Two acrylic sensor shelves jut forward from a robot's turret. People lift the robot by the lower one, with up to 50 N, and both shelves should share that.

Datum: top of the lower shelf z = 0; radii count forward from the turret's axis; mm.

- Underside of the upper shelf: z 41.
- Lower fixing: two M2 screws at radius 81.5, 3.5 to each side of the middle.
- Front edge of the lower shelf: radius 85.
- Upper fixing: an existing 2.9 screw at radius 55.5, in the middle, driven from below.
- Sensors to the left and right must draw out forwards past the piece. The gap between them is 13.5 wide at radius 76 and grows by 0.8 for each mm further out. With their plugs on, they reach up to z 34.
- Quantity: one a year. Dry indoor use.

The fixings lie at different radii, so the piece is a Z: a toe forward on the lower shelf, an upright web, and an arm back under the upper one. Two bends in 1.5 mm aluminium 5052-H32 make it.

The sensors set the web's place. At radius 76 the gap is 13.5 mm, so a 12 mm web leaves about 0.7 mm on each side. Further in, it would have to be narrower. The arm keeps its 12 mm there, since its underside at z 39.5 passes 5.5 mm above the sensors' plugs. The toe widens from 12 mm toward 18, as the gap does, and gives its two screws room; its rounded corners leave it 15.9 mm at the widest. It ends at radius 84.5, 0.5 mm behind the shelf's front edge, where hands lift the robot. At radius 88 its thin sheet would stand 3 mm proud there and carry no more, since the shelf ends at 85. In front of the screws' holes, 1.8 mm of sheet remains. A thumb can still rest on the toe, and as drawn its upper edges are square, so they must be filed round to 0.5 mm before the piece is fitted.

If the web took the whole lift, its direct stress would be 50 / (12 × 1.5) = 2.8 MPa. The bends see more, and a lift test has to confirm them. The arm ends in a 12 mm round eye for the existing screw. The toe's holes lie near a bend and are drilled last.

CAD program (build123d, mm):

```python
"""Shelf strut. Ties the shelves' noses together: its toe lies on z = 0, its web's back on y = 0, which is radius 76; y points rearward."""

from build123d import *

ACRYLIC = 3
CLIP_T = 1.5
CLEAR = {2: 2.4, 3: 3.4, 4: 4.5, 6: 6.6}  # clearance holes, by thread
LOWER_SHELF = 160
UPPER_SHELF = 204
STRUT_R, STRUT_W, STRUT_TOE, STRUT_TOE_W, STRUT_SCREW_R, STRUT_SCREW_X = 76, 12, 84.5, 18, 81.5, 3.5  # the sonars beside it draw out past its web; the toe ends behind the shelf's edge, where hands lift
SONAR_R = 67.5
LUG_Y = 12
FROM_LOW = (Align.CENTER, Align.MIN)
CORNER = (Align.MIN, Align.MIN)
SIDES = (1, -1)  # left, right


def angle_section(t, leg):
    """A flange that leaves a sheet's top face at the origin and bends down."""
    with BuildSketch(mode=Mode.PRIVATE) as section:
        with Locations((0, -2 * t)):
            Circle(2 * t)
            Circle(t, mode=Mode.SUBTRACT)
            Rectangle(2 * t, 2 * t, align=CORNER, mode=Mode.INTERSECT)
        with Locations((t, -leg)):
            Rectangle(t, leg - 2 * t, align=CORNER)
    return section.sketch


t, height = CLIP_T, UPPER_SHELF - ACRYLIC - LOWER_SHELF
heel, toe, screw = -2 * t, STRUT_R - STRUT_TOE, STRUT_R - SONAR_R + LUG_Y
with BuildPart() as strut:
    extrude(Plane((0, t, height), (0, -1, 0), (-1, 0, 0)) * angle_section(t, height / 2), amount=STRUT_W / 2, both=True)
    extrude(Plane((0, heel, 0), (0, 1, 0), (-1, 0, 0)) * angle_section(t, height / 2), amount=STRUT_W / 2, both=True)
    with BuildSketch() as foot:
        Polygon((-STRUT_W / 2, heel), (-STRUT_TOE_W / 2, toe), (STRUT_TOE_W / 2, toe), (STRUT_W / 2, heel), align=None)
        fillet(foot.vertices().group_by(Axis.Y)[0], 1.5)
        with Locations(*[(s * STRUT_SCREW_X, STRUT_R - STRUT_SCREW_R) for s in SIDES]):
            Circle(CLEAR[2] / 2, mode=Mode.SUBTRACT)
    extrude(amount=t)  # the toe's upper edges, drawn square, are filed round to 0.5 mm, for thumbs
    with BuildSketch(Plane.XY.offset(height)):
        with Locations((0, t)):
            Rectangle(STRUT_W, screw - t, align=FROM_LOW)
        with Locations((0, screw)):
            Circle(STRUT_W / 2)
            Circle(CLEAR[3] / 2, mode=Mode.SUBTRACT)
    extrude(amount=-t)

result = strut.part
```
